Please design the grip for a small locking screw. The screw is a standard M4 × 10 hexagon bolt, 7 mm across flats with a head 2.8 mm high. It runs horizontally through the wall of an upright steel socket and presses on a pin inside, to stop a boom arm from swivelling.

Take the underside of the bolt's head as datum. When tight, the socket's surface is 6.25 mm from it, along the shank. Parts of the arm sweep round 10 mm above the screw's axis, so stay below them. The user turns it with thumb and finger, up to 0.3 N m, and the grip must never slip on the bolt. Indoor use; 50,000 a year.

ABS moulded round the bolt's head gives grip and drive in one step: the hexagon carries the torque, with no glue or press fit to slip.

The knob is 15 mm across, a radius of 7.5 mm under the 10 mm limit. At 0.3 N m, two fingers push with 20 N each. Eight shallow flutes, 0.9 mm deep, stop them sliding. Between the hexagon's corners and the flutes about 2.5 mm of plastic remains.

It is 8 mm high. Of that, 2 mm lies under the head and locks the bolt in endwise, which still leaves 4.25 mm to the socket when tight. Another 3.2 mm covers the head. The sides have 1.5 degrees of draft, so the knob leaves a plain two-part mould.

CAD program (CadQuery, mm):

```python
"""Knob."""

from math import cos, radians, sin
import cadquery as cq

KNOB_D, KNOB_H, KNOB_FLOOR, FLUTES = 15, 8, 2, 8
LOCK_BOLT_L = 10
BOLT_AF = 7
BOLT_HEAD_H = 2.8


def lean(height, angle):
    return height * sin(radians(angle))


def make_hex_bolt(length):
    """ISO 4017 M4."""
    head = cq.Workplane("XY").polygon(6, BOLT_AF / cos(radians(30))).extrude(BOLT_HEAD_H)
    shank = cq.Workplane("XY").circle(2).extrude(-length)
    return head.union(shank)


def rim(size):
    """The fluted outline, scaled to the given diameter."""
    k = size / KNOB_D
    return (
        cq.Sketch()
        .circle(size / 2)
        .parray(k * (KNOB_D / 2 + 1), 180 / FLUTES, 360, FLUTES)
        .circle(k * 1.9, mode="s")
        .reset()
        .clean()
    )


knob = (
    cq.Workplane("XY", origin=(0, 0, -KNOB_FLOOR))
    .placeSketch(
        rim(KNOB_D),
        rim(KNOB_D - 2 * lean(KNOB_H, 1.5)).moved(cq.Location((0, 0, KNOB_H))),
    )
    .loft()
    .cut(make_hex_bolt(LOCK_BOLT_L))
)

result = knob
```
